The rear wheel of a crawler's track sits on an axle that shifts for tensioning. It slides in a slot in the hull's wall, 16.5 mm wide and 36.5 mm long, 10 mm either way from the middle. This cover travels with the axle and keeps water out of the slot in every position.

Datum is the axle's centreline and the wall's outer face. The axle has a 16 mm spigot through the cover and a 40 mm flange whose underside is 3 mm off the wall. A central M10 screw clamps flange, cover and wall with up to 25 kN, and the cover must pass that load on without settling. For sealing you have 2 mm closed-cell foam sheet and a 17 × 2 mm O-ring. The wheel turns from 10 mm off the wall outward. Quantity: 60 a year.

Clamping and sealing need different heights, so the disc has two. A 36 mm boss, the full 3 mm thick, stands steel on steel between flange and wall. The slot takes away part of its footing; about 475 mm² remain, and 25 kN on that is 53 MPa, fine for S235.

Round the boss, the brim starts 1.3 mm above the wall. The 2 mm foam ring under it is squeezed by a third, and no further, because the boss stops it. With the axle at one end of its travel, the slot's far end is 10 + 18.25 = 28.25 mm away. The brim's radius is 33 mm, so nearly 5 mm of foam still lies beyond.

On the flange's side a 21.5 mm pocket, 1.5 mm deep, squeezes the O-ring by 0.5 mm. The bore is 16.5 mm. All of it is turned from bar in one chucking, parted off and zinc plated.

The model, in build123d:

```python
"""Slot cover. Its boss carries the axle's clamp load; a foam ring under its brim seals round the slot, and an O-ring seals on the axle's flange."""

import math
from build123d import *

CLEAR = {3: 3.4, 4: 4.5, 5: 5.5, 6: 6.6, 8: 9, 10: 10.5, 12: 13, 16: 16.5}
O_RING_SEAT = 1.5
AXLE_THREAD = 16
AXLE_FLATS = 36
SHIM_T = 3
COVER_D = 66
COVER_REBATE = 1.3
COVER_POCKET_D = 21.5


def segments(points, closed=True):
    """A run of (start, end, middle of the arc or None). A third number on a point is a chamfer; with "R", a radius."""
    run = []
    for k, p in enumerate(points):
        here = Vector(p[0], p[1])
        if len(p) == 2:
            run.append((here, None))
            continue
        back, on = ((Vector(q[0], q[1]) - here).normalized() for q in (points[k - 1], points[(k + 1) % len(points)]))
        half = math.radians(back.get_angle(on)) / 2
        reach = p[2] / math.tan(half) if len(p) == 4 else p[2]
        middle = here + (back + on).normalized() * (p[2] / math.sin(half) - p[2]) if len(p) == 4 else None
        run += [(here + back * reach, None), (here + on * reach, middle)]
    pairs = zip(run, run[1:] + run[:1] * closed)
    return [(a, b, middle) for (a, _), (b, middle) in pairs if (b - a).length > 1e-6]


def outline(points, plane=Plane.XY):
    """The face inside such points."""
    edges = [Edge.make_three_point_arc(a, m, b) if m is not None else Edge.make_line(a, b) for a, b, m in segments(points)]
    face = Face(Wire(edges))
    return plane * (face if face.normal_at().Z > 0 else -face)


def half_section(points):
    """The same for a turned piece: radius and height."""
    return outline(points, Plane.XZ)


COVER_OUTSIDE = [(COVER_D / 2, SHIM_T), (COVER_D / 2, COVER_REBATE), (AXLE_FLATS / 2, COVER_REBATE), (AXLE_FLATS / 2, 0)]
COVER_INSIDE = [(COVER_POCKET_D / 2, SHIM_T), (COVER_POCKET_D / 2, SHIM_T - O_RING_SEAT), (CLEAR[AXLE_THREAD] / 2, SHIM_T - O_RING_SEAT), (CLEAR[AXLE_THREAD] / 2, 0)]

with BuildPart() as cover:
    revolve(half_section(COVER_OUTSIDE + COVER_INSIDE[::-1]), Axis.Z)

result = cover.part
```
